We need the enclosure round the holding brake at the back of a motor. Depths run back from the motor's rear cap, 56.8 mm square, which it continues.

The brake is 36 mm in diameter; its flange has four diagonal lugs, 49.95 mm round and 39 mm square, to 2.5 mm. The shaft ends at 35.8 mm. A plug reaches 24.5 mm to one side. A 1 mm gasket seals the front joint, where metal must close on metal. A flat cover, 2.5 mm thick, closes the rear, bedded in flange sealant, with no seam on the sides.

Four M3 × 60 countersunk screws, at 47.6 × 29 mm, run from the cover's outer face and should enter the cap by 6 to 7 mm. M4 mounting screws, heads 7 mm, are driven past the corners on a 47.14 mm square.

Splashing water reaches it. Room behind the cap: 70 mm. Build rate: 6,000 a year.

The section is the same from end to end, so this is an extrusion in 6063-T6, sawn and milled at both ends. A casting this long would need about 1.4 mm of draft per side at 1.5°.

The screws set the length: 60 − 6.5 = 53.5 mm. They run in 3.6 mm ports with at least 1.5 mm of metal round them, formed with the section. The wall is 2.5 mm. Corners recessed to 19.1 mm from the centre lines let the M4 screws past.

Four inner ribs at 25.3 mm from the axis guide the housing over the brake's flange with 0.3 mm of play.

The front recess is 0.8 mm deep, so the 1 mm gasket is squeezed by a fifth when the 1 mm rim bears on the cap. The rear recess is 2.5 mm deep and takes the cover flush inside the same rim. The sealant goes on the 1.5 mm ledge that the wall leaves there, and round the four ports.

The part in FreeCAD (millimetres):

```python
"""Brake housing. A length of extrusion, recessed for the gasket and the end cover; z runs back from the rear cap."""

import math

import FreeCAD as App
import Part
from FreeCAD import Vector

LENGTH = 123.5
FRONT_L = 12
STACK_L = 30
REAR_L = 28
GASKET_SET = 0.8  # depth of the gasket's recess: it is squeezed by a fifth when metal meets metal
STACK_END = FRONT_L + STACK_L
REAR_END = STACK_END + REAR_L
HOUSING_L = LENGTH - REAR_END
BODY = 56.8
RECESS_AT = 19.1
RECESS_R = 5
EDGE_R = 3
HOUSING_SCREWS = (47.6, 29)  # pitch across and up
HOUSING_WALL = 2.5
COVER_T = 2.5
HOUSING_CORNER = 1
RIM_W = 1  # round the cover, and round the gasket, where it takes the screws' force
PORT_D, PORT_BORE = 6.6, 3.6  # round each screw
RIB_AT, RIB_D = 25.3, 3  # four ribs guide the housing onto the brake's flange
FRAME_FILLET = 0.5


def short_arc(centre, start, end):
    """Start, middle and end of the shorter arc round a centre."""
    middle = (start - centre) + (end - centre)
    return [start, centre + middle * ((start - centre).Length / middle.Length), end]


def meeting(a, a_r, b, b_r):
    """Where circles round a and b cross, on the left of the way from a to b."""
    way = b - a
    distance = way.Length
    way = way * (1 / distance)
    along = (a_r**2 - b_r**2 + distance**2) / (2 * distance)
    return a + way * along + Vector(-way.y, way.x, 0) * math.sqrt(a_r**2 - along**2)


def symmetric_face(quadrant):
    """A face from the arcs of its first quadrant, counterclockwise, mirrored to the others and joined by lines."""
    arcs = list(quadrant)
    arcs += [[Vector(-p.x, p.y, 0) for p in reversed(arc)] for arc in reversed(arcs)]
    arcs += [[Vector(p.x, -p.y, 0) for p in reversed(arc)] for arc in reversed(arcs)]
    edges = []
    for arc, following in zip(arcs, arcs[1:] + arcs[:1]):
        edges.append(Part.Arc(*arc).toShape())
        if (following[0] - arc[2]).Length > 1e-6:
            edges.append(Part.makeLine(arc[2], following[0]))
    return Part.Face(Part.Wire(edges))


def body_outline(width, grow=0, z=0):
    """The square of the body, its corners recessed for the mounting screws."""
    side = width / 2 + grow
    recess = RECESS_AT + grow
    centre = RECESS_AT + RECESS_R
    edge_r = max(EDGE_R + grow, FRAME_FILLET)
    face = symmetric_face([
        short_arc(Vector(side - edge_r, recess - edge_r, 0), Vector(side, recess - edge_r, 0), Vector(side - edge_r, recess, 0)),
        short_arc(Vector(centre, centre, 0), Vector(centre, recess, 0), Vector(recess, centre, 0)),
        short_arc(Vector(recess - edge_r, side - edge_r, 0), Vector(recess, side - edge_r, 0), Vector(recess - edge_r, side, 0)),
    ])
    return face.translated(Vector(0, 0, z))


def inner_outline(wall, port_d, corner, rib_d):
    """What an even wall leaves free inside the body's outline, if it is thickened round the housing screws."""
    side = BODY / 2 - wall
    across, up = HOUSING_SCREWS
    port, port_r = Vector(across / 2, up / 2, 0), port_d / 2
    recess, recess_r = Vector(RECESS_AT + RECESS_R, RECESS_AT + RECESS_R, 0), RECESS_R + wall
    rib_xy = (RIB_AT + RIB_D / 2) * math.sqrt(0.5)
    rib, rib_r = Vector(rib_xy, rib_xy, 0), rib_d / 2

    # centres of the corner fillets, from the side wall round to the top wall
    inset = side - corner
    fillets = [
        Vector(inset, port.y - math.sqrt((port_r + corner) ** 2 - (inset - port.x) ** 2), 0),
        meeting(port, port_r + corner, recess, recess_r + corner),
        meeting(recess, recess_r + corner, rib, rib_r + corner),
        meeting(rib, rib_r + corner, recess, recess_r + corner),
        Vector(recess.x - math.sqrt((recess_r + corner) ** 2 - (inset - recess.y) ** 2), inset, 0),
    ]
    circles = [(port, port_r), (recess, recess_r), (rib, rib_r), (recess, recess_r)]

    arcs = []
    start = Vector(side, fillets[0].y, 0)
    for (centre, radius), before, after in zip(circles, fillets, fillets[1:]):
        share = radius / (radius + corner)
        first = centre + (before - centre) * share
        last = centre + (after - centre) * share
        arcs.append(short_arc(before, start, first))
        arcs.append(short_arc(centre, first, last))
        start = last
    arcs.append(short_arc(fillets[-1], start, Vector(fillets[-1].x, side, 0)))
    return symmetric_face(arcs)


housing = body_outline(BODY).extrude(Vector(0, 0, HOUSING_L))
housing = housing.cut(inner_outline(HOUSING_WALL, PORT_D, HOUSING_CORNER, RIB_D).extrude(Vector(0, 0, HOUSING_L)))
for x in (-HOUSING_SCREWS[0] / 2, HOUSING_SCREWS[0] / 2):
    for y in (-HOUSING_SCREWS[1] / 2, HOUSING_SCREWS[1] / 2):
        housing = housing.cut(Part.makeCylinder(PORT_BORE / 2, HOUSING_L, Vector(x, y, 0)))
housing = housing.cut(body_outline(BODY, -RIM_W).extrude(Vector(0, 0, GASKET_SET)))
housing = housing.cut(body_outline(BODY, -RIM_W, HOUSING_L - COVER_T).extrude(Vector(0, 0, COVER_T)))

result = housing
Part.show(result)
```
